Once per turn, a CNC rotary table's spindle has to trip a sensor so that the control can find zero. This part is the target.
- It sits on a steel hub 68 mm across, against a collar 73 mm across. Distances run back from the collar's face.
- The inductive sensor is 8 mm across and points at the axis. Its centre is at 3 mm and its face 42.8 mm from the axis. It sees steel up to 1.5 mm away.
- It must see the target at one angle only.
- The fitter sets that angle on the hub and locks it.
- The worm passes close by: stay within 44 mm of the axis. The brake discs begin at 15.6 mm.
- 67 rpm, partly in oil; no load but its own weight.
- 1,000 a year.

The sensor needs steel at one angle and empty space at all others. A ring with a single tooth does both, and it can be turned to any angle on the hub. I cut it by laser from 8 mm S235, which an inductive sensor sees at its full range.

The tooth reaches 42 mm from the axis, 0.8 mm from the sensor. The rest of the ring stops at 39.5 mm, which is 3.3 mm away and well outside the 1.5 mm range. The tooth is 12 mm wide, more than the sensor's 8 mm face, and clears the 44 mm limit by 2 mm.

The 68.4 mm bore slips over the hub. An M4 set screw opposite the tooth locks the ring and draws the tooth inward by the 0.2 mm of play. The gap is then 1.0 mm, still in range.

The model, in CadQuery:

```python
"""Home dog."""

import cadquery as cq

M4 = 4
LOOSE = 0.4
HUB_D = 68
DOG_D = 79
DOG_T = 8
DOG_R = 42
DOG_W = 12

tongue = (
    cq.Workplane("XY")
    .center(DOG_R / 2, 0)
    .rect(DOG_R, DOG_W)
    .extrude(DOG_T)
    .intersect(cq.Workplane("XY").circle(DOG_R).extrude(DOG_T))
)
bore = cq.Workplane("XY").circle((HUB_D + LOOSE) / 2).extrude(DOG_T)
screw = (
    cq.Workplane("YZ", origin=(-DOG_D / 2, 0, DOG_T / 2))
    .circle(M4 / 2)
    .extrude(DOG_D / 2)
)

dog = (
    cq.Workplane("XY")
    .circle(DOG_D / 2)
    .extrude(DOG_T)
    .union(tongue)
    .cut(bore)
    .cut(screw)
)

result = dog
```
